Round the foot of a welding robot a drum protects a rolling cable loop from spatter; its rear half stays on, and this part is the front half, which a fitter takes off sideways to reach the loop. Heights count from the foot's shoulder, angles about the robot's vertical axis. The foot's spigot is 429.6 mm across and 30 mm high, with M5 threads 21 mm up at 138° and 310°. The rear half is 434 mm across outside and ends at 134° and 314°; behind these seams, straps offer M5 threads 337 mm up at 137° and 311°. A disc turns overhead with its underside at 351 mm, and the cable loop reaches out to 204 mm radius; its clip, which hangs from the disc and turns with it, reaches out to 212.5 mm. No load but knocks; 400 a year.

This is a guard that must shrug off spatter and knocks and come away without disturbing anything else. Steel sheet does that; plastic would be burnt by spatter. I take S355, 2 mm thick, cut flat by laser with all its holes, then rolled and painted.

Rolled to 217 mm outside radius, it continues the rear half's surface and has 0.2 mm of play on the spigot. It leaves 11 mm to the cable loop, but only 2.5 mm to the clip that turns with the disc: a deeper dent must be beaten out before the robot runs again. The height is 347 mm, which keeps 4 mm under the turning disc.

It spans 179.8°. Each end stops 0.1° short of its seam, about 0.4 mm, so that rolling tolerance and paint don't make the halves clash. As it covers no more than a half circle, it draws straight off sideways.

Four 5.5 mm holes take the M5 screws: two into the spigot and two into the straps, all close to the seams, where a rolled sheet would otherwise spring open.

CAD program (CadQuery, mm):

```python
"""Drum shell. z = 0 is the foot's underside, 46 mm below its shoulder."""

import math
import cadquery as cq

CLEAR = {3: 3.4, 4: 4.5, 5: 5.5, 6: 6.6, 8: 9, 10: 11, 12: 13.5}  # ISO 273, medium


def polar(radius, angle):
    return radius * math.cos(math.radians(angle)), radius * math.sin(math.radians(angle))


FOOT_HEIGHT = 46
DRUM_R = 217
DRUM_WALL = 2
DRUM_TOP = 393
DRUM_GAP = 0.2
DRUM_SEAMS = (-46, 134)
STRAP_SCREW = 3
STRAP_HEIGHT = 20
DRUM_SCREW_Z = 67
SHELL_SCREW_ANGLES = (138, 310)


def rolled(r, wall, z0, z1, first, last):
    """Sheet of that outer radius, from one angle to another."""
    return (
        cq.Workplane("XZ")
        .polyline([(r - wall, z0), (r, z0), (r, z1), (r - wall, z1)])
        .close()
        .revolve(last - first, (0, 0), (0, 1))
        .rotate((0, 0, 0), (0, 0, 1), first)
    )


def drum_holes(seam, angles):
    """Angle and height of the screw holes in the half of the drum that begins at a seam."""
    return [(a, DRUM_SCREW_Z) for a in angles] + [(a, DRUM_TOP - STRAP_HEIGHT / 2) for a in (seam + STRAP_SCREW, seam + 180 - STRAP_SCREW)]


def drum_half(seam, angles):
    half = rolled(DRUM_R, DRUM_WALL, FOOT_HEIGHT, DRUM_TOP, seam + DRUM_GAP / 2, seam + 180 - DRUM_GAP / 2)
    for a, z in drum_holes(seam, angles):
        inward = cq.Plane(origin=(*polar(DRUM_R + 1, a), z), xDir=(0, 0, 1), normal=(*polar(-1, a), 0))
        half = half.cut(cq.Workplane(inward).circle(CLEAR[5] / 2).extrude(2 * DRUM_WALL))
    return half


result = drum_half(DRUM_SEAMS[1], SHELL_SCREW_ANGLES)
```
